A draw-out circuit breaker's rails must stay in until released. This part rides on the left one. Measure back from the frame's front edge, up from its feet, out from the rail's inner face.

- The 3 mm rail's upper part starts 46 back; from 30 to 46 its top edge is 92 up.
- A fixed M5 screw, 29 back and 146.5 up, reaches in from 14 to 7.2 out. It must block the part until a finger has pushed this down 5.5 mm.
- Two 5.5 mm studs on the rail's inner face, 55 back, 112 and 153 up, guide it, with 2.3 mm under their heads.
- A spring outside the rail pulls it up with 2 to 7 N, by a post with a 3 mm spigot, 66 back and 110 up, which reaches out through a 5 mm wide slot in the rail.
- Room: 8 mm inside the rail, 174 up.
- A 300 N tug on both rails gives it 150 N.
- 2,000 a year, easy to spot.

One L of 2 mm DC01 does the job: a leaf slides on the rail, and a tab turns outward in front of the rail's edge to meet the screw. It is laser-cut, bent once and painted yellow so that it is easily found.

- The tab reaches 13 mm out and overlaps the screw's end by 5.8 mm.
- A notch in the tab is 8 mm high. At rest, solid sheet stands before the lower 4 mm of the screw. Pushed down 5.5 mm, the notch clears the screw by 1.5 mm above and below.
- Two slots 5.7 mm wide fit the studs closely, guide the leaf and end its travel.
- The part is 65 mm high. Fully down, it stays 1.5 mm above the rail's low front.
- The tab joins the leaf over its whole height, which stiffens it against the tug; this is to be tested.
- The post's hole is countersunk, so its riveted end lies flush.

CAD program (OpenSCAD, mm):

```openscad
// Left catch. Pushed down, its notch lets the rail pass the screw in the side.
// x = 0 is the frame's middle, and the rail's inner face lies at RAIL_X; y counts back from the frame's front edge, z up from its feet.

$fn = 96;

RAIL_X = 185.5;
CATCH_TRAVEL = 5.5;
CATCH_STUDS = [[55, 112], [55, 153]];  // (y, z)
CATCH_POST = [66, 110];
SPIGOT_D = 3;
SPIGOT_SUNK = 0.8;

t = 2;  // sheet thickness
x = RAIL_X - 1.15;  // middle of the upright sheet
eps = 0.01;

function arc(centre, radius, from, to, steps = 24) =
    [for (i = [0 : steps])
        let (angle = from + (to - from) * i / steps)
        centre + radius * [cos(angle), sin(angle)]];

module rect(u0, u1, v0, v1, r) {
    offset(r = r) offset(delta = -r)
        translate([u0, v0]) square([u1 - u0, v1 - v0]);
}

module slot(a, b, width) {
    hull()
        for (point = [a, b])
            translate(point) circle(d = width);
}

// The section of the bent sheet; the inner radius is one thickness.
module folded() {
    bend = [x + t / 2 + t, 43 + t / 2 + t];
    polygon(concat(
        [[x - t / 2, 73]],
        arc(bend, 2 * t, 180, 270),
        [[198.5, 43 - t / 2], [198.5, 43 + t / 2]],
        arc(bend, t, 270, 180),
        [[x + t / 2, 73]]
    ));
}

// Extrudes a sketch in (y, z).
module along_x(x0, x1) {
    translate([x0, 0, 0]) rotate([90, 0, 90])
        linear_extrude(x1 - x0) children();
}

// Extrudes a sketch in (x, z).
module along_y(y0, y1) {
    translate([0, y1, 0]) rotate([90, 0, 0])
        linear_extrude(y1 - y0) children();
}

// Extrudes a sketch in (x, y).
module along_z(z0, z1) {
    translate([0, 0, z0])
        linear_extrude(z1 - z0) children();
}

// The hole for a riveted post, with its countersink at the mouth.
module rivet_hole() {
    translate([0, 0, -eps]) {
        cylinder(d = SPIGOT_D, h = t + 2 * eps);
        cylinder(r1 = SPIGOT_D / 2 + SPIGOT_SUNK + eps, r2 = SPIGOT_D / 2, h = SPIGOT_SUNK + eps);
    }
}

// The left side is the mirror image of the right-hand piece.
mirror([1, 0, 0])
    difference() {
        along_z(99, 164) folded();
        along_y(42 - eps, 44 + eps) rect(190.5, 202, 148, 156, 1.5);
        for (stud = CATCH_STUDS)
            along_x(x - t / 2 - eps, x + t / 2 + eps)
                slot(stud + [0, 0.1], stud + [0, CATCH_TRAVEL - 0.1], 5.7);
        translate([x - t / 2, CATCH_POST[0], CATCH_POST[1]])
            rotate([0, 90, 0]) rivet_hole();
    }
```
